A filtration centrifuge drum needs a removable top that dams the spinning slurry and is lifted off by hand after every batch. Heights are from the drum's rim face.

- Drum: 140 mm bore, floor at -61, rim 154 mm across. Its mouth is a cone of 15° a side, 140.8 mm at the rim face.
- Return to centre within 0.008 mm at each refit.
- Seal to the bore with a 136 × 1.5 mm O-ring.
- Four M4 × 8 screws with 7 mm heads, on a 147 mm circle at 0, 90, 180 and 270°, must enter the rim by 4 mm.
- A 5 mm pin, 4 mm tall, stands on that circle at -45° and sets the angle.
- Grip the top edge of a 1 mm cloth that lines the bore up to -6.
- Clear opening at least 75 mm; 500 ml held outside it.
- Lift 8.5 kN at 10,000 rpm.
- Room: 180 mm across.
- Water, ethanol. 150 a year.

Centring comes first: a 140 mm spigot that slides in by hand needs more play than 0.008 mm allows, so a cone matching the drum's mouth locates the lid. Seat, cone and O-ring groove are turned in one chucking, from a laser-cut ring. Hard 17-4PH resists dents, but can gall on a drum of the same steel, so the cone's fit over many refits is to be tested.

The 85 mm opening leaves about 540 ml behind it with the cloth in place. Against the lift, a plug reaches 9 mm into the bore and makes the section 13 mm deep. It is dished inside, which thins the lip to 2.5 mm and gives volume back.

The groove is 137.5 mm across and 2 mm wide, and squeezes the cord by 17%. Below it, a nose tapers from 138.6 to 137 mm, so the gap of 0.7 to 1.5 mm wedges the cloth.

The edge is 4 mm thick, so the screws enter by 4 mm, and 160 mm across, which leaves a 3 mm overhang to pull on. The pin hole has 0.2 mm of play, so it never fights the cone.

CAD program (build123d, mm):

```python
"""Ring lid."""

from math import radians, tan
from build123d import *

EDGE = 0.4
FINE_EDGE = 0.2
BORE_D = 140
REGISTER_D, REGISTER_SLOPE = 140.8, tan(radians(15))
LID_D, LID_T = 160, 4
OPENING_D, OPENING_T, OPENING_EDGE_R = 85, 2.5, 1
PLUG_D, PLUG_H = BORE_D - 0.2, 9
DISH_D, DISH_MOUTH_D, DISH_R = 112, 130, 4
NOSE_D, NOSE_ROOT_D, NOSE_H = 137, 138.6, 3
CORD_D = 1.5
GROOVE_D, GROOVE_W, GROOVE_Z = 137.5, 2, -3.5
SCREWS = 4
SCREW_CIRCLE_D = 147
SCREW_CLEAR_D, SCREW_MOUTH_D = 4.5, 4.8
PIN_ANGLE = -45
PIN_CLEAR_D, PIN_MOUTH_D = 5.2, 5.4
PIN_ENTRY_D = 5.8
SCREW_SPOTS = [place.position for place in PolarLocations(SCREW_CIRCLE_D / 2, SCREWS)]
PIN_SPOT = Vector(SCREW_CIRCLE_D / 2, 0).rotate(Axis.Z, PIN_ANGLE)


def register_z(d):
    """Where the centring cone has this diameter, from the rim face."""
    return (d - REGISTER_D) / 2 / REGISTER_SLOPE


def corners(sketch, *points):
    """The sketch's vertices at the given (radius, height) points."""
    return [sketch.vertices().sort_by_distance(point)[0] for point in points]


seat_root, rim_foot, rim_top = (REGISTER_D / 2, 0), (LID_D / 2, 0), (LID_D / 2, LID_T)
lip_top, lip_foot = (OPENING_D / 2, LID_T), (OPENING_D / 2, LID_T - OPENING_T)
dish_root, nose = (DISH_D / 2, LID_T - OPENING_T), (NOSE_D / 2, -PLUG_H)
groove_edges = [(PLUG_D / 2, GROOVE_Z + side * GROOVE_W / 2) for side in (-1, 1)]
with BuildPart() as lid:
    with BuildSketch(Plane.XZ) as section:
        Polygon(seat_root, rim_foot, rim_top, lip_top, lip_foot, dish_root, (DISH_MOUTH_D / 2, -PLUG_H), nose,
                (NOSE_ROOT_D / 2, NOSE_H - PLUG_H), (PLUG_D / 2, NOSE_H - PLUG_H),
                (PLUG_D / 2, register_z(PLUG_D)), align=None)
        with Locations((GROOVE_D / 2, GROOVE_Z)):
            Rectangle(CORD_D, GROOVE_W, align=(Align.MIN, Align.CENTER), mode=Mode.SUBTRACT)
        fillet(corners(section, seat_root), FINE_EDGE)
        fillet(corners(section, dish_root), DISH_R)
        fillet(corners(section, lip_top), OPENING_EDGE_R)
        fillet(corners(section, nose), EDGE)
        chamfer(corners(section, rim_foot, rim_top, lip_foot), EDGE)
        chamfer(corners(section, *groove_edges), FINE_EDGE)
    revolve()
    with Locations(*SCREW_SPOTS), Locations(Pos(Z=LID_T), Rot(X=180)):
        CounterSinkHole(SCREW_CLEAR_D / 2, SCREW_MOUTH_D / 2, LID_T, 90)
    for face, mouth_d in (Pos(Z=LID_T), PIN_MOUTH_D), (Rot(X=180), PIN_ENTRY_D):
        with Locations(Pos(PIN_SPOT) * face):
            CounterSinkHole(PIN_CLEAR_D / 2, mouth_d / 2, LID_T, 90)

result = lid.part
```
